- Shows the maker's data and ratings on a robot arm's shoulder for the arm's whole life.
- Seat: an upright, painted cylinder, 120 mm in diameter. Above its lower edge it is plain for 65 mm.
- Below that edge is a dark ring, which the part must not touch.
- The text needs a field 60 mm wide, measured round the cylinder, and 42 mm high. It should be readable from one standpoint.
- It is stuck on with thin transfer tape, so no edge may spring up.
- No load; sleeves and cloths brush over it, and cleaning liquid runs down it.
- 150 a year.

A flat plate would spring off a 120 mm cylinder, so this one is rolled to fit before it is stuck on. I use 0.5 mm 5052, which is thin enough not to catch a sleeve, bends without cracking and does not rust under cleaning liquid. It is laser-cut, deburred, pre-bent at its ends, rolled and painted black. The model leaves out the text: last, with the plate on a turning mandrel, a laser marks it through the paint down to the bright metal, so that cloths and cleaning liquid do not take it off.

Square corners in such thin sheet would snag a sleeve or cloth, so all four have a 2 mm radius, and all edges are deburred while the plate is still flat.

The inner radius is 57 mm, 3 mm less than the cylinder's, and the arc covers 67°. Rolled to the cylinder's own radius, with the 3 mm at each end that rolling leaves straight, the plate could spring up there: such ends would stand about 0.12 mm off the cylinder, 0.07 mm more than the arc. Thicker tape would lift the whole plate and leave that gap. So the ends are pre-bent over a former before the plate is rolled, and the curve runs out to both edges: straight ends would stand off again once the middle is pressed down. With the tighter radius the edges bear first, and the middle, which stands about 0.6 mm off, is pressed down onto the tape. The model shows the plate as rolled, just before that.

Unrolled, the plate is 67 mm wide and 50 mm high. That holds the text with a margin and lets the plate sit clear of the ring below.

The model, in OpenSCAD:

```openscad
// Arm rating plate.
// The rating plate on the shoulder, drawn as rolled: its edges rest on the tape, and its middle is still to be pressed down.
// The z axis is the cylinder's; z = 0 is the plate's lower edge, 1 mm above the cylinder's.

$fn = 96;
eps = 0.01;

roll_d = 120;
PLATE_T = 0.5;
ARM_PLATE_H = 50;
ARM_PLATE_ANGLE = 67;
ARM_PLATE_R = 57;  // inside, as rolled: tighter than the cylinder, so that the edges bear first
ARM_PLATE_CORNER = 2;
TAPE_T = 0.05;
EDGE_X = ARM_PLATE_R * cos(ARM_PLATE_ANGLE / 2);
EDGE_Y = ARM_PLATE_R * sin(ARM_PLATE_ANGLE / 2);
ARM_PLATE_X = sqrt(pow(roll_d / 2 + TAPE_T, 2) - pow(EDGE_Y, 2)) - EDGE_X;  // the bend's axis, with the edges on the tape

// What a rounded corner leaves of a square one at the origin, with the plate toward -x and +y
module corner_profile(r) {
    difference() {
        translate([-r, -eps]) square([r + eps, r + eps]);
        translate([-r, r]) circle(r);
    }
}

// Cuts the lower and upper corner of the edge at +y
module corner_cutters() {
    rotate([0, 0, ARM_PLATE_ANGLE / 2])
        translate([ARM_PLATE_R - 1, 0, 0])
            rotate([90, 0, 90])
                linear_extrude(PLATE_T + 2) {
                    corner_profile(ARM_PLATE_CORNER);
                    translate([0, ARM_PLATE_H]) mirror([0, 1]) corner_profile(ARM_PLATE_CORNER);
                }
}

module arm_plate() {
    translate([ARM_PLATE_X, 0, 0])
        difference() {
            rotate([0, 0, -ARM_PLATE_ANGLE / 2])
                rotate_extrude(angle = ARM_PLATE_ANGLE, $fn = 720)
                    translate([ARM_PLATE_R, 0]) square([PLATE_T, ARM_PLATE_H]);
            // the four corners
            corner_cutters();
            mirror([0, 1, 0]) corner_cutters();
        }
}

arm_plate();
```
